- Holds a robot's shoulder drive clear of the torso's side.
- Torso side: a 6 mm aluminium plate with a 76.5 mm hole, four M3 screws on an 82.5 mm circle from inside, and slip holes for two 4 mm dowels, 84 mm apart and midway between the screws.
- Drive side: the rear of an 89 mm flange, 51 mm out from the plate, with four M3 screws on 82.5 mm from outside, in line with the plate's. The drive's body is 76 mm across and, with its cover, reaches back through the whole length, 3 mm into the plate's hole.
- Load: 35 N m, reversing, about the drive's axis or across it, and an arm of 4 kg.
- Quantity: 20 a year.

The drive fills the middle, so what remains is a tube 51 mm long, and a lathe makes that best. I turn it from 7075-T6.

Each end has a rim 11 mm long, bored to 76.5 mm, which gives the drive 0.25 mm all round. With 91 mm outside, the rim is 7.25 mm thick: room for M3 threads 8 mm deep, and for the dowels with 1.5 mm left outside them.

Between the rims I turn the bore out to 87 mm. The 2 mm wall that is left sees only 35,000 / (2π x 44.5² x 2) = 1.4 MPa of shear.

The dowels sit tight here and slip in the plate, so they locate but don't take the reversing torque. Friction does: four screws at 2.6 kN and 0.15 hold 4 x 2,600 x 0.15 x 0.041 = 64 N m, against 35.

The part in CadQuery (millimetres):

```python
"""Shoulder mount. The black drum that holds the shoulder pitch drive off the torso."""

import math
import cadquery as cq

SHOULDER_X = 295
PITCH = {2: 0.4, 2.5: 0.45, 3: 0.5, 4: 0.7, 5: 0.8, 6: 1, 8: 1.25}
LEAD_IN = 0.4
SMALL_DOWEL = 4  # locates the shoulder mounts and the feet

SMALL_BODY = 76
SMALL_BOLTS = (82.5, 3, 4)
SMALL_OUT_HEIGHT = 8
SMALL_Z_FLANGE = -5
FRAME_HALF = 170
FRAME_PLATE = 6
SHOULDER_NECK = 55
MOUNT_DOWELS = [(-42, 0), (42, 0)]
MOUNT_LENGTH = SHOULDER_X - SHOULDER_NECK - SMALL_OUT_HEIGHT + SMALL_Z_FLANGE - FRAME_HALF - FRAME_PLATE
SLEEVE = 91
SLEEVE_RIM = 11


def at_angle(radius, angle):
    return radius * math.cos(math.radians(angle)), radius * math.sin(math.radians(angle))


def polar(d, count):
    """Evenly spaced places on a circle, half a step off the X axis."""
    return [at_angle(d / 2, 180 / count + 360 * k / count) for k in range(count)]


def holes(d, z0, z1, spots):
    return cq.Workplane("XY").workplane(offset=z0).pushPoints(spots).circle(d / 2).extrude(z1 - z0)


def tapped(m, z0, z1, spots):
    """Blind threads from z0 to z1, drilled two pitches deeper."""
    drilled = z1 + math.copysign(2 * PITCH[m], z1 - z0)
    return holes(m, z0, z1, spots).union(holes(m - PITCH[m], z0, drilled, spots))


bore = SMALL_BODY + 0.5
spots = polar(SMALL_BOLTS[0], SMALL_BOLTS[2])

relief = (
    cq.Workplane("XY")
    .workplane(offset=SLEEVE_RIM)
    .circle(SLEEVE / 2 - 2)
    .extrude(MOUNT_LENGTH - 2 * SLEEVE_RIM)
)

mount = (
    cq.Workplane("XY")
    .circle(SLEEVE / 2)
    .circle(bore / 2)
    .extrude(MOUNT_LENGTH)
    .faces(">Z")
    .edges()
    .chamfer(LEAD_IN)
    .faces("<Z")
    .edges(cq.selectors.RadiusNthSelector(-1))
    .chamfer(LEAD_IN)
    .cut(relief)
    .cut(tapped(3, 0, 8, spots))
    .cut(holes(SMALL_DOWEL, 0, 7, MOUNT_DOWELS))
    .cut(tapped(3, MOUNT_LENGTH, MOUNT_LENGTH - 8, spots))
)

result = mount
```
